In each rear corner of a warehouse robot, a small deck holds electronics above a moving wheel rocker. Design one that serves both corners.

Positions are from the robot's centre (x rearward, y sideways, shown for one side) and the floor. The deck is welded onto a web's top edge at 119 mm, y = 155 to 161, and against a cross wall's rear face at x = 276, which rises to 128 mm.

It carries:

- a 108 mm square servo drive, with M4 holes on a 96 mm square about (340, 250);
- a tray's foot, with M5 holes at (372, 172) and (398, 172);
- an M6 pillar for the body shell at (300, 178).

Together they weigh under 2 kg. The rocker beneath rises to 117 mm, and can be anywhere beyond y = 193. Uprights inside the body skin stand at a radius of 519 mm. Screws cannot be reached from below once the rocker is in. Yearly need: 2,000.

The weight is slight, so thread depth and welding set the thickness. I use 6 mm S355, which gives the M6 pillar a full diameter of thread and matches the frame for welding. All screw holes are tapped through, so no nuts are needed underneath. The same plate turned over fits the other corner.

The underside lies at 119 mm, 2 mm above the rocker's highest point. The drive's M4 screws must therefore end flush within the plate. The M5 and M6 holes lie inboard of y = 193, where a longer screw does no harm.

The plate is 144 x 159 mm. Its inner edge passes the web by 6 mm, which leaves a ledge for a fillet weld. A square outer corner at (420, 308) would lie at a radius of 521 mm and foul the uprights, so the corner is cut back to 510 mm. There is a 60 mm hole under the drive. Laser cutting gives the outline, and the threads follow.

CAD program (build123d, mm):

```python
"""Drive deck. x and y are from the robot's centre; z = 0 is the underside, 119 mm above the floor."""

from build123d import *

def corners(dx, dy, x=0, y=0):
    return [(x + a * dx / 2, y + b * dy / 2) for a in (1, -1) for b in (1, -1)]


PLATE = 6
WEB_Y = 155
WALL_X = 270
DECK_END = 420
UNIT_X, UNIT_Y, UNIT_HOLES = 340, 250, corners(96, 96)
TRAY_HOLES = [(372, 172), (398, 172)]
DECK_PILLAR = (300, 178)
CUT = Mode.SUBTRACT


def boss(d, z0, z1, at=((0, 0),), plane=Plane.XY, mode=Mode.ADD):
    with Locations(*[plane.location * Pos(x, y, (z0 + z1) / 2) for x, y in at]):
        Cylinder(d / 2, abs(z1 - z0), mode=mode)


def holes(d, z0, z1, at=((0, 0),), plane=Plane.XY):
    boss(d, z0, z1, at, plane, CUT)


def outline(points, plane=Plane.XY):
    return plane * Face(Wire.make_polygon([(*p, 0) for p in points]))


def around(places, pattern):
    return [(x + u, y + v) for x, y in places for u, v in pattern]


DECK_TAPS = {4: around([(UNIT_X, UNIT_Y)], UNIT_HOLES), 5: TRAY_HOLES, 6: [DECK_PILLAR]}


def deck_outline(corner_x, y1):
    x0, y0 = WALL_X + PLATE, WEB_Y - PLATE
    return [(x0, y0), (DECK_END, y0), (DECK_END, 290), (corner_x, y1), (x0, y1)]


points = deck_outline(404, 308)
thickness = PLATE
window = (UNIT_X, UNIT_Y)
taps = DECK_TAPS

with BuildPart() as p:
    extrude(outline(points), thickness)
    holes(60, 0, thickness, [window])
    for size, at in taps.items():
        holes(size, 0, thickness, at)

result = p.part
```
